- Protects polished furniture from the foot of a desk globe.
- It is glued to the flat underside of a steel dish. The flat is 98.8 mm across, with an 8 mm hole in its middle that should be hidden.
- Round the dish runs the foot's cut steel edge, 109 mm across outside and 0.5 mm above the dish's underside. That edge must not touch the table either.
- The globe weighs 0.56 kg, and a leaning hand can add 60 N.
- To retighten a screw, a repairer peels the part off to reach the hole.
- Used in dry rooms; 20,000 a year.

Felt suits this job: it does not mark polish, takes glue, and can be peeled off and replaced. It is 1 mm thick.

The pad is 109 mm across, the same as the foot's cut edge, so that edge has felt below it all the way round without a border showing. It has no hole of its own and therefore hides the one in the dish. A plain circle is cut from strip in one stroke of a steel-rule die.

The part in OpenSCAD (millimetres):

```openscad
// Pad.

$fn = 192;

base_r = 54.5;
pad_d = 2 * base_r;
pad_t = 1;

cylinder(d = pad_d, h = pad_t);
```
